We need the upper half of the cover for a robot's camera head. It keeps dust off gears and boards and is the first thing visitors see.

Take the crossing of pan and tilt axes as origin: x across, y rearward, z up. The lower half meets it at z -1. Metal cheeks lie against both sides at x ±55, from y -82 to 83 and up to z 46. Their bosses, 90 long and reaching up to z 43, come through the sides centred on the axis. M3 countersunk screws enter through the cheeks at y ±64, z 24.

Inside, motors and boards reach z 45, y -51 and y 78. Camera pods turn outside x ±61. The cover comes off for service, again and again, while everything inside stays in place. It carries no load but a hand. 60 a year, no tooling money.

With 60 a year and no tooling money this is a printed part: PA12 sintered from powder, then filled, sanded and painted. The wall is 3 mm, enough for a hand.

It must lift straight off, so it is a plain cap that ends 0.15 mm above the seam. Each side has a window open to the seam, 0.3 mm larger than the cheek's boss, so it drops over both bosses without moving them.

The side walls stand at x ±54.7, 0.3 mm inside the cheeks, which cover the edges of the windows. At x ±55 there would be no room to slide: the cap would be 110 mm wide, the space between the cheeks is 110 mm too, and paint adds about 0.1 mm a side. As it is, 0.2 mm a side remains after painting for the spread of sintering, and the screws then draw the sides out against the cheeks. The lower half's designer is asked for the same x ±54.7, so that the halves stay flush at the seam. Inside, a 9 mm post behind each screw holds a melted-in M3 insert, because threads in nylon would wear out with repeated service.

The rear is at y 83, flush with the cheeks and 2 mm clear of the motor inside. The top rises from 54 mm at the sides to 56 in the middle. Six shallow grooves run over it; they are 1.2 mm deep and leave 1.8 mm of wall behind them.

The model, in build123d:

```python
"""Head top."""

import math
from functools import cache
from build123d import *

CUT = Mode.SUBTRACT
SEAM = 0.3  # between covers
HEAD_HALF, HEAD_WALL, HEAD_REAR, HEAD_SEAM = 54.7, 3, 83, -1  # the cheeks stand at 55: 0.3 of air a side to slide in
HEAD_ROWS = [(HEAD_HALF, -92, 54), (43, -96, 54.5), (0, -98.5, 56)]  # x, front, half height
HEAD_R, HEAD_GROOVES = 20, (25, 31.5, 38)
CHEEK_BOSS = (45, 43)


def polar(r, angle):
    return r * math.cos(math.radians(angle)), r * math.sin(math.radians(angle))


def facing(at, way, x=None):
    """A place whose z points along way."""
    return Location(Plane(at, x_dir=x, z_dir=way) if x else Plane(at, z_dir=way))


def across(y, z, angle=0, side=1, x=0):
    """A place on an axis across the robot: its z points along x (or -x), its x rearward, turned up by angle."""
    return facing((x, y, z), (side, 0, 0), (0, *polar(1, angle)))


def both(points):
    return [(s * p[0], *p[1:]) for s in (-1, 1) for p in points]


def whole(half):
    """A symmetric outline from its right half."""
    return [*half, *[(-x, *rest) for x, *rest in reversed(half) if x]]


SIDES = (-1, 1)


def outline(points, radius=0):
    """A polygon; a third number at a corner, or radius for all, rounds it."""
    with BuildSketch() as sketch:
        turn = sum(a[0] * b[1] - a[1] * b[0] for a, b in zip(points, [*points[1:], points[0]]))
        Polygon(*[p[:2] for p in (points if turn > 0 else points[::-1])], align=None)
        for p in points:
            if r := (p[2] if len(p) > 2 else radius):
                fillet(sketch.vertices().sort_by_distance((*p[:2], 0))[0], r)
    return sketch.sketch


def brick(x0, x1, y0, y1, z0, z1, mode=Mode.ADD):
    (x0, x1), (y0, y1), (z0, z1) = sorted((x0, x1)), sorted((y0, y1)), sorted((z0, z1))
    add(Solid.make_box(x1 - x0, y1 - y0, z1 - z0, Plane((x0, y0, z0))), mode=mode)


def rod(d, z0, z1, mode=Mode.ADD):
    add(Solid.make_cylinder(d / 2, abs(z1 - z0), Plane.XY.offset(min(z0, z1))), mode=mode)


def drilled(places, d, depth):
    with Locations(*places):
        rod(d, -depth, 0, CUT)


@cache
def head_body(inset):
    rows = whole([(x - inset * (x == HEAD_HALF), front + inset, high - inset) for x, front, high in HEAD_ROWS])[::-1]
    sections = [outline([(front, -high, HEAD_R - inset), (HEAD_REAR - inset, -high, 5 - inset), (HEAD_REAR - inset, high, 5 - inset), (front, high, HEAD_R - inset)]).moved(Plane.YZ.offset(x).location) for x, front, high in rows]
    return Solid.make_loft([s.face().outer_wire() for s in sections], ruled=True)


HOUSING_SCREWS = [(y, z) for z in (-24, 24) for y in (-64, 64)]
way = 1

with BuildPart() as part:
    add(head_body(0))
    with BuildPart(mode=Mode.PRIVATE) as grooves:
        for x, _ in both([(g, 0) for g in HEAD_GROOVES]):
            brick(x - 1.2, x + 1.2, -110, 110, -70, 70)
        add(head_body(1.2), mode=CUT)
    add([head_body(HEAD_WALL), *grooves.solids()], mode=CUT)
    brick(-70, 70, -110, 110, HEAD_SEAM + way * SEAM / 2, -way * 70, CUT)
    brick(-70, 70, -CHEEK_BOSS[0] - SEAM, CHEEK_BOSS[0] + SEAM, -CHEEK_BOSS[1] - SEAM, CHEEK_BOSS[1] + SEAM, CUT)
    bosses = [across(y, z, side=s, x=s * HEAD_HALF) for s in SIDES for y, z in HOUSING_SCREWS if z * way > 0]
    with Locations(*bosses):
        rod(9, -7.5, -1)
    drilled(bosses, 4, 6.5)
    if way < 0:
        rod(34, -60, -45, CUT)

result = part.part
```
